On a stepping trainer each foot rests on a hinged footplate. This strap holds it down across the instep, together with a flap from the other side that is faced with hook tape.

- The footplate is 120 wide outside. In each of its sides are two holes for M4 screws, 50 apart and 17 below the sole. The screws have washers of 12.
- The strap passes over a shoe up to 95 high at the instep.
- Lift on the foot: up to 390 N, shared by the two sides.
- Staff close it with one hand and adjust it to thin and thick feet.
- It must not cut into the instep, and it is replaced when worn.
- Left and right feet; 300 a year.

I use webbing 85 wide and 2 thick, with loop tape on its outer face. The width spreads the pull over the instep and leaves room for two screws 50 apart, which keep the strap from twisting. With half of the 390 N on each side, a screw takes about 100 N.

The holes are 4.5 and lie 8 from the end, so the 12 mm washers bear fully on the cloth.

The strap runs up one side, over the instep and part of the way down the other, about 230 in all. The flap then overlaps it by more than 120. That is 195 N on 120 x 85, or 0.02 MPa of shear, which hook-and-loop tape holds easily, and it leaves length for adjustment.

The webbing is hot-cut, which seals the ends against fraying. Nothing is sewn to the footplate, so a worn strap comes off with two screws, and one pattern fits both feet.

CAD program (CadQuery, mm):

```python
"""Foot strap."""

import math
import cadquery as cq

CLEAR = {3: 3.4, 4: 4.5, 5: 5.5, 6: 6.6, 8: 9, 10: 11}  # clearance holes
PEDAL_WIDTH = 120
FOOT_STRAP_WIDTH = 85
FOOT_STRAP_H = 100
FOOT_STRAP_SCREW = 17
WEB_T = 2
WEB_WIDTH = 50


def turned(point, angle):
    c, s = math.cos(math.radians(angle)), math.sin(math.radians(angle))
    return point[0] * c - point[1] * s, point[0] * s + point[1] * c


def plus(a, b):
    return a[0] + b[0], a[1] + b[1]


def heading(a, b):
    return math.degrees(math.atan2(b[1] - a[1], b[0] - a[0]))


def bends(path, grow):
    """Start, middle and end of the arc at each right-hand bend, on the face that lies grow outside the path."""
    arcs = []
    for a, b, c in zip(path, path[1:], path[2:]):
        before, after = heading(a, b), heading(b, c)
        middle = (before + after) / 2
        to_centre = b[2] / math.cos(math.radians((after - before) / 2))
        centre = plus(b, turned((0, -to_centre), middle))
        arcs.append([plus(centre, turned((0, b[2] + grow), angle)) for angle in (before, middle, after)])
    return arcs


def band(path, thickness):
    """The section in XZ of a bent strap. The path is its right-hand face: ends (x, z), bends (x, z, inner radius)."""
    section = cq.Workplane("XZ").moveTo(*path[0])
    for start, middle, end in bends(path, 0):
        section = section.lineTo(*start).threePointArc(middle, end)
    section = section.lineTo(*path[-1])
    section = section.lineTo(*plus(path[-1], turned((0, thickness), heading(*path[-2:]))))
    for start, middle, end in reversed(bends(path, thickness)):
        section = section.lineTo(*end).threePointArc(middle, start)
    return section.lineTo(*plus(path[0], turned((0, thickness), heading(*path[:2])))).close()


def part_way(a, b, share):
    return a[0] + share * (b[0] - a[0]), a[1] + share * (b[1] - a[1])


def foot_strap_path():
    """From one side over the instep; its outer face is loop tape."""
    half = PEDAL_WIDTH / 2
    return [
        (-half, -FOOT_STRAP_SCREW - 8),
        (-half, 30, 60),
        (-32, FOOT_STRAP_H, 36),
        (32, FOOT_STRAP_H, 36),
        part_way((32, FOOT_STRAP_H), (half, 30), 0.6),
    ]


def screwed_strap(path):
    strap = band(path, WEB_T).extrude(FOOT_STRAP_WIDTH / 2, both=True)
    holes = (
        cq.Workplane("YZ", origin=(0, 0, -FOOT_STRAP_SCREW))
        .rarray(WEB_WIDTH, 1, 2, 1)
        .circle(CLEAR[4] / 2)
        .extrude(-PEDAL_WIDTH)
    )
    return strap.cut(holes)


result = screwed_strap(foot_strap_path())
```
